Fifty LEDs on a flat board must appear as crisp digits and a face on the curved, translucent wall of a clock, none lighting its neighbour's shape. From the table and the plan's centre (x right, z up, mm), the board is 70 wide, from z 18.5 to 112, with its LEDs at y -24. It has one LED per digit segment (digits at x ±8.1 and ±20.2, z 30, their outer LEDs 8.2 apart across and 16 in height), one per indicator (x -30, z 30 and 37) and pupil (±15.8, z 100.5), and three per eyelid (the middle one 5.5 above or below the pupil's, the others 5.6 to either side of it and 2.2 nearer the pupil's height) and mouth line (two: x 0, z 63.5 with x ±5.5, z 65, and x 0, z 59.3 with x ±7.3, z 61.2). The wall's inside is an oval of 99 x 76 at z 6.7 (superellipse, exponent 2.6), leaning in 1.7° and doming over above z 91 to a crown at z 138 (exponent 2.25); it slides down past this part in assembly. Screws with 4.8 heads pass through at ±18, z 48 and ±27.5, z 80, and the board has 2.2 locating holes at ±26, z 62. 30,000 a year.

Stray light is the enemy, so every LED gets its own chamber in opaque ABS, with walls of 1 mm or more, save above the upper indicator, where the wall thins to 0.9 at the board; beyond it lies only a hollow without an LED. The face follows the clock's wall at a gap of 0.4, close enough to keep edges sharp and wide enough for the wall to slide past. That makes the chambers about 13 deep in the middle and 8 at the indicators.

Digit segments are 2.2 wide with mitred ends, so neighbours sit close. Each eyelid and mouth line has three chambers toward the board but a single slot toward the wall, so it reads as one stroke.

It is injection moulded. The openings taper from both sides to a waist at y -29, where the mould's pins meet, so both halves draw freely. Elsewhere the back is cored out behind a skin of about 1.5. Screw heads sink into 5.6 wells, and two 2 mm pegs locate the board.

The part in CadQuery (millimetres):

```python
"""Baffle."""

import math
import cadquery as cq

HEIGHT = 140
WIDTH = 103
DEPTH = 80  # front to back
PLAN_N = 2.6  # fullness of the oval plan; 2 is an ellipse
TAPER = 1.7  # lean of the sides, degrees
RISE = 49  # of the dome
DOME_N = 2.25  # fullness of the dome
SEAM = 5.5  # where the shell meets the base
RIM_EDGE = [(SEAM, 0.7), (SEAM + 0.4, 0.25), (SEAM + 1.2, 0)]  # the shell's rounded lower edge: height, inset
STROKE = 3  # of eyes and mouth
EYE_X = 15.8
EYE_Z = 100.5  # middle of the open eye
EYE_R, EYE_SWEEP = 8.1, 109  # an eyelid's arc
EYE_LID = 5.5  # from the middle of the eye to the middle of a lid
PUPIL = 4.6  # pupil and upper lid light up on waking
MOUTH_Z, MOUTH_R, MOUTH_SWEEP = 63.5, 10.7, 76
SMILE = 4.2  # the waking smile lies this far under the mouth
ARC_CELLS = 3  # chambers behind each arc
DIGIT_X = (-20.2, -8.1, 8.1, 20.2)
DIGIT_Z = 30
DIGIT_W, DIGIT_H = 8.2, 16  # between the middles of the outer segments
SEGMENT = 2.2
MORNING_AT, MORNING = (-30.4, 37.4), (5, 3.6)  # upper indicator
ALARM_AT, ALARM = (-30.1, 30), 3.6  # lower indicator
WALL = 2
RIB = 1.2
DRAFT = 0.6
CLEAR = 2.8
PEG = 2
BOARD = 1.6
DISPLAY_Y = -24  # the board's LED side
DISPLAY_W, DISPLAY_LOW, DISPLAY_TOP, DISPLAY_R = 70, 18.5, 112, (3, 16)
DISPLAY_SCREWS = [(-18, 48), (18, 48), (-27.5, 80), (27.5, 80)]
DISPLAY_PEGS = [(-26, 62), (26, 62)]
BAFFLE_GAP, BAFFLE_SKIN = 0.4, 1.5
BAFFLE_FRONT, WAIST = -38, -29  # the cells are drawn from both sides and are narrowest at the waist
CELL_WALL, CELL_DRAFT = 1, 0.09
SCREW_WELL = 5.6
SLOPE = math.tan(math.radians(DRAFT))
LEAN = math.tan(math.radians(TAPER))


def front(y):
    """A plane at y that faces the viewer; on it x and y are the product's x and z."""
    return cq.Workplane("XZ", origin=(0, y, 0))


def post(d, length, x, y, z):
    """A drafted round post or blind hole toward the back, d across at its tip."""
    return cq.Solid.makeCone(d / 2 + length * SLOPE, d / 2, length, cq.Vector(x, y, z), cq.Vector(0, 1, 0))


def peg(length, x, y, z):
    r = PEG / 2
    return (
        cq.Workplane("XY", origin=(x, y, z))
        .polyline([(0, 0), (r, 0), (r, length - 0.5), (r - 0.3, length), (0, length)])
        .close()
        .revolve(360, (0, 0, 0), (0, 1, 0))
    )


def oval(inset, z=0, shrink=1):
    """The plan, inset from the widest line; toward the crown it shrinks and rounds off to an ellipse."""
    n, points = 2 + (PLAN_N - 2) * shrink, []
    for k in range(32):
        c, s = math.cos(k * math.pi / 16), math.sin(k * math.pi / 16)
        r = shrink * (abs(c) ** n + abs(s) ** n) ** (-1 / n)
        points.append(cq.Vector((WIDTH / 2 - inset) * r * c, (DEPTH / 2 - inset) * r * s, z))
    return cq.Wire.assembleEdges([cq.Edge.makeSpline(points, periodic=True, parameters=list(range(33)))])


def dome(inset, foot):
    """The solid inside the outer skin, or inside a surface that lies inset under it, from the height foot up."""
    shoulder = HEIGHT - RISE
    rows = [(foot + (shoulder - foot) * k / 11, 1) for k in range(11)]
    for k in range(10):
        c, s = math.cos(math.radians(87.5 * k / 9)), math.sin(math.radians(87.5 * k / 9))
        r = (c**DOME_N + s**DOME_N) ** (-1 / DOME_N)
        rows.append((shoulder + (RISE - inset) * r * s, r * c))
    wires = [oval(inset + (z - RIM_EDGE[-1][0]) * LEAN, z, shrink) for z, shrink in rows]
    return cq.Workplane(obj=cq.Solid.makeLoft(wires))


def segments():
    """The middle, turn and length of the 28 digit segments."""
    tip = CELL_WALL * math.sqrt(2)
    lying = [(0, k * DIGIT_H / 2, 0, DIGIT_W - tip) for k in (1, 0, -1)]
    standing = [(i * DIGIT_W / 2, k * DIGIT_H / 4, 90, DIGIT_H / 2 - tip) for i in (-1, 1) for k in (1, -1)]
    return [(x + dx, DIGIT_Z + dz, turn, length) for x in DIGIT_X for dx, dz, turn, length in lying + standing]


def arcs():
    """The centre, radius, middle angle and sweep of the four eyelids, the mouth and the smile."""
    lids = [((s * EYE_X, EYE_Z + up * (EYE_LID - EYE_R)), EYE_R, up * 90, EYE_SWEEP) for s in (-1, 1) for up in (-1, 1)]
    return lids + [((0, MOUTH_Z + MOUTH_R), MOUTH_R + more, -90, MOUTH_SWEEP) for more in (0, SMILE)]


def arc_angles(radius, middle, sweep, steps):
    """Angles at which an arc, with its round ends, is cut into equal parts."""
    whole = sweep + math.degrees(STROKE / radius)
    return [middle + whole * (k / steps - 0.5) for k in range(1, steps)]


def on_arc(centre, radius, angle):
    a = math.radians(angle)
    return (centre[0] + radius * math.cos(a), centre[1] + radius * math.sin(a))


def arc_slot(centre, radius, middle, sweep, width):
    """The outline of an arc with round ends."""
    first, last = middle - sweep / 2, middle + sweep / 2
    inner, outer = radius - width / 2, radius + width / 2
    tip_r, tip = math.hypot(radius, width / 2), math.degrees(math.atan(width / 2 / radius))
    return (
        cq.Workplane("XY")
        .moveTo(*on_arc(centre, outer, first))
        .threePointArc(on_arc(centre, outer, middle), on_arc(centre, outer, last))
        .threePointArc(on_arc(centre, tip_r, last + tip), on_arc(centre, inner, last))
        .threePointArc(on_arc(centre, inner, middle), on_arc(centre, inner, first))
        .threePointArc(on_arc(centre, tip_r, first - tip), on_arc(centre, outer, first))
        .close()
        .val()
    )


def cell_outlines(divided):
    """Every shape that lights up; divided, each arc falls into its chambers."""
    cells = cq.Sketch().push([MORNING_AT]).rect(*MORNING).reset().vertices().fillet(0.8).reset()
    for x, z, turn, length in segments():
        a, b = length / 2, SEGMENT / 2
        outline = cq.Wire.makePolygon(
            [cq.Vector(*p) for p in [(a, 0), (a - b, b), (b - a, b), (-a, 0), (b - a, -b), (a - b, -b)]], close=True
        )
        cells = cells.push([cq.Location(cq.Vector(x, z, 0), cq.Vector(0, 0, 1), turn)]).face(outline).reset()
    cells = cells.push([ALARM_AT]).circle(ALARM / 2).reset()
    cells = cells.push([(-EYE_X, EYE_Z), (EYE_X, EYE_Z)]).circle(PUPIL / 2).reset()
    for centre, radius, middle, sweep in arcs():
        cells = cells.face(arc_slot(centre, radius, middle, sweep, STROKE))
        if divided:
            places = [
                cq.Location(cq.Vector(*on_arc(centre, radius, a)), cq.Vector(0, 0, 1), a)
                for a in arc_angles(radius, middle, sweep, ARC_CELLS)
            ]
            cells = cells.push(places).rect(STROKE + 0.6, CELL_WALL, mode="s").reset()
    return cells


def drawn(sketch, start, end, inset):
    """Solids from each face of a front view, at y = start, to y = end, narrower there by inset."""
    taper = math.degrees(math.atan(inset / abs(end - start)))
    return front(start).placeSketch(sketch).extrude(start - end, taper=taper)


def display_outline(inset=0):
    return (
        cq.Sketch()
        .push([(0, (DISPLAY_LOW + DISPLAY_TOP) / 2)])
        .rect(DISPLAY_W - 2 * inset, DISPLAY_TOP - DISPLAY_LOW - 2 * inset)
        .reset()
        .vertices(">Y")
        .fillet(DISPLAY_R[1] - inset)
        .reset()
        .vertices("<Y")
        .fillet(DISPLAY_R[0] - inset)
        .reset()
    )


BAFFLE_DRAFT = (DISPLAY_Y - BAFFLE_FRONT) * SLOPE


def baffle_front():
    """The baffle as seen from the shell: a face that follows the wall, the windows and the screw wells."""
    body = (
        drawn(display_outline(), DISPLAY_Y, BAFFLE_FRONT, BAFFLE_DRAFT)
        .intersect(dome(WALL + BAFFLE_GAP, SEAM))
        .cut(drawn(cell_outlines(False), BAFFLE_FRONT, WAIST, CELL_DRAFT))
    )
    for x, z in DISPLAY_SCREWS:
        body = body.cut(post(SCREW_WELL, DISPLAY_Y - RIB - BAFFLE_FRONT, x, BAFFLE_FRONT, z))
    return body


def baffle_hollows():
    """All that is open toward the board: the LEDs' chambers, the screw holes and the coring between the walls."""
    edge = SEGMENT / 2 + CELL_WALL + BAFFLE_DRAFT
    top = DIGIT_Z + DIGIT_H / 2 + edge
    pair_x = (DIGIT_X[2] + DIGIT_X[3]) / 2
    walls = (
        cq.Sketch()
        .push([(-EYE_X, EYE_Z), (EYE_X, EYE_Z)])
        .rect(18.6, 2 * (EYE_LID + RIB) + STROKE)
        .reset()
        .vertices()
        .fillet(6.5)
        .reset()
        .push([(s * pair_x, (top + DISPLAY_LOW) / 2) for s in (-1, 1)])
        .rect(DIGIT_X[3] - DIGIT_X[2] + DIGIT_W + 2 * edge, top - DISPLAY_LOW)
        .reset()
        .face(arc_slot((0, MOUTH_Z + MOUTH_R), MOUTH_R + SMILE / 2, -90, MOUTH_SWEEP, SMILE + STROKE + 2 * RIB))
        .push(DISPLAY_SCREWS)
        .circle(SCREW_WELL / 2 + RIB + BAFFLE_DRAFT)
        .reset()
        .push(DISPLAY_PEGS)
        .circle(1.6)
        .reset()
    )
    low = ALARM_AT[1] - ALARM / 2 - RIB
    indicator_wall = cq.Sketch().push([(-DISPLAY_W / 2 + 5, (top + low) / 2)]).rect(10, top - low).reset()
    slot = cq.Workplane("XY").center(MORNING_AT[0], (MORNING_AT[1] + ALARM_AT[1]) / 2).slot2D(6, 1.7).val()
    islands = (
        cq.Sketch()
        .push([(x, DIGIT_Z + k * DIGIT_H / 4) for x in DIGIT_X for k in (-1, 1)])
        .rect(DIGIT_W - SEGMENT - 2 * CELL_WALL, DIGIT_H / 2 - SEGMENT - 2 * CELL_WALL)
        .reset()
        .vertices()
        .fillet(0.5)
        .reset()
        .face(slot)
        .push([(i * pair_x, DIGIT_Z + k * (DIGIT_H + 0.2) / 2) for i in (-1, 1) for k in (-1, 1)])
        .circle(0.9)
        .reset()
    )
    return (
        drawn(display_outline(RIB), DISPLAY_Y, BAFFLE_FRONT, BAFFLE_DRAFT)
        .cut(drawn(walls, BAFFLE_FRONT, DISPLAY_Y, BAFFLE_DRAFT))
        .cut(drawn(indicator_wall, BAFFLE_FRONT, DISPLAY_Y, BAFFLE_DRAFT))
        .union(drawn(islands, DISPLAY_Y, BAFFLE_FRONT, BAFFLE_DRAFT))
        .intersect(dome(WALL + BAFFLE_GAP + BAFFLE_SKIN, SEAM))
        .union(drawn(cell_outlines(True), DISPLAY_Y, WAIST, CELL_DRAFT))
        .union(front(DISPLAY_Y).pushPoints(DISPLAY_SCREWS).circle(CLEAR / 2).extrude(RIB))
    )


baffle = baffle_front().cut(baffle_hollows())
for x, z in DISPLAY_PEGS:
    baffle = baffle.union(peg(BOARD + 1.2, x, DISPLAY_Y, z))

result = baffle
```
